This part closes the outside of a rubber track's running gear, and comes off when the track is changed. Positions are forward of and above the sprocket's axis, in mm.

- Sprocket bearing housing: 102 diameter, four M10 on a 124 circle; 2.4 kN.
- Fixed axles with 15 mm pilots, 4.5 mm long before their chamfer, and M10 end bolts: (960, -95), (752, -95), (128, -95), (514, 55).
- Three posts, 32 diameter, tapped M16 in their ends: (838, -35), (646, -35), (218, -35).
- A bogie pivots at (440, -85) in a bush of 23 outside. Its 20 mm axles at (544, -95) and (336, -95) pass this part, and must be stopped at 9 degrees either way.
- The idler's fork slides along the inner face from 868 to 1,004 forward, between -50 and -2.
- The track runs round this part. Its inner face passes 91 from the sprocket's axis, 55 above the axle at (514, 55) and 74 below the lower axles.
- From the axles' shoulders to the bogie's outer plate there are 10 mm, of which the bush's flange takes 1.5.
- One wheel may put 2.4 kN on it. Mud, stones. 600 a year.

The 10 mm gap less the bush's flange leaves 8.5 mm, so I take 8 mm plate. S355 suits it: a wheel's 2.4 kN on a 15 mm pilot presses with 2,400 / (15 x 4.5) = 36 MPa. Laser cutting gives the whole outline with no tool, and the bush's 23 mm hole is reamed.

The pilots sit in 15.2 mm holes, so the axles locate themselves and their end bolts only clamp. The plate lies against the posts' ends, and their M16 bolts have 17.5 mm holes, whose play takes up the errors of three welded posts. A 102.4 mm hole takes the bearing housing.

Two notches in the lower edge pass the bogie's axles and also serve as its stops. At 9 degrees an axle's top stands at -85 + 104 sin 9° - 10 cos 9° + 10 = -68.6 mm, and the notch ends there. The front end stays a plain flat, so that guide strips for the fork can be welded to it.

The model, in build123d:

```python
"""Outer plate. x runs to the rear and y up; the sprocket's axis, the brief's datum, is at (556, 190)."""

import math
from build123d import *

CLEAR = {3: 3.4, 4: 4.5, 6: 6.6, 8: 9, 10: 11, 12: 13.5, 16: 17.5}  # clearance holes, by thread
POST_X = (-282, -90, 338)
POST_Z = 155
CARCASS = 12
TREAD = 9
WHEEL_R = 74
WHEEL_PITCH = 208
FIRST_WHEEL = -404
WHEEL_Z = TREAD + CARCASS + WHEEL_R
WHEEL_X = [FIRST_WHEEL + k * WHEEL_PITCH for k in range(5)]
CARRIER = (42, 245)
SPROCKET = (556, 190)
B6204 = (20, 47, 14)
PILOT_HOLE = 15.2
PLATE_T = 8
PLATE_TOP = 198
PLATE_END_R = 82
BOGIE = ((WHEEL_X[2] + WHEEL_X[3]) / 2, 105)
BOGIE_SWING = 9
BUSH_D = 23
SWING = math.radians(BOGIE_SWING)
NOTCH_TOP = round(BOGIE[1] + WHEEL_PITCH / 2 * math.sin(SWING) - (BOGIE[1] - WHEEL_Z) * math.cos(SWING) + B6204[0] / 2, 1)
HOUSING_D = 102
HOUSING_PCD = 124


def polar(radius, angle, centre=(0, 0)):
    return centre[0] + radius * math.cos(math.radians(angle)), centre[1] + radius * math.sin(math.radians(angle))


def outline(*corners):
    """The face within corners (u, v), or (u, v, radius)."""
    with BuildSketch() as sketch:
        with BuildLine():
            FilletPolyline([c[:2] for c in corners], radius=[c[2] if len(c) > 2 else 0 for c in corners], close=True)
        make_face()
    return sketch.sketch


def track_plate():
    """The plate's outline, with all its holes but those for the bearing housing."""
    low, step, x = WHEEL_Z - 21, WHEEL_Z - 8, WHEEL_X
    with BuildSketch() as plate:
        add(outline(
            (-470, PLATE_TOP, 8), (-491, 160, 8), (-476, 134, 20), (-476, 86, 8), (-460, low, 8),
            (x[0] + 40, low, 6), (x[0] + 52, step, 6), (x[1] - 50, step, 6), (x[1] - 38, low, 6), (x[1] + 38, low, 6), (x[1] + 50, step, 6),
            (x[2] - 77, step, 6), (x[2] - 65, low, 6), (x[2] - 38, low, 4), (x[2] - 32, NOTCH_TOP, 22), (x[2] + 32, NOTCH_TOP, 10),
            (BOGIE[0] - 40, step - 5, 10), (BOGIE[0] + 40, step - 5, 10),
            (x[3] - 32, NOTCH_TOP, 10), (x[3] + 32, NOTCH_TOP, 22), (x[3] + 38, low, 4), (x[3] + 65, low, 6), (x[3] + 77, step, 6),
            (x[4] - 50, step, 6), (x[4] - 38, low, 6), (x[4] + 38, low, 6), (x[4] + 54, 99, 8), polar(PLATE_END_R, -116, SPROCKET),
            polar(PLATE_END_R, 95, SPROCKET), (150, 238, 20), (112, PLATE_TOP + 4, 6), (CARRIER[0] + 22, PLATE_TOP + 4, 6),
            (CARRIER[0] + 22, CARRIER[1] + 20, 18), (CARRIER[0] - 22, CARRIER[1] + 20, 18), (CARRIER[0] - 22, PLATE_TOP, 8)))
        with Locations(SPROCKET):
            Circle(PLATE_END_R)
        with Locations(*[(x[k], WHEEL_Z) for k in (0, 1, 4)], CARRIER):
            Circle(PILOT_HOLE / 2, mode=Mode.SUBTRACT)
        with Locations(*[(post, POST_Z) for post in POST_X]):
            Circle(CLEAR[16] / 2, mode=Mode.SUBTRACT)
        with Locations(BOGIE):
            Circle(BUSH_D / 2, mode=Mode.SUBTRACT)  # reamed for the bush
    return plate.sketch


with BuildPart() as plate:
    extrude(track_plate(), PLATE_T, dir=(0, 0, 1))
    with Locations(SPROCKET):
        Hole(HOUSING_D / 2 + 0.2)
        with PolarLocations(HOUSING_PCD / 2, 4):
            Hole(5.25)

result = plate.part
```
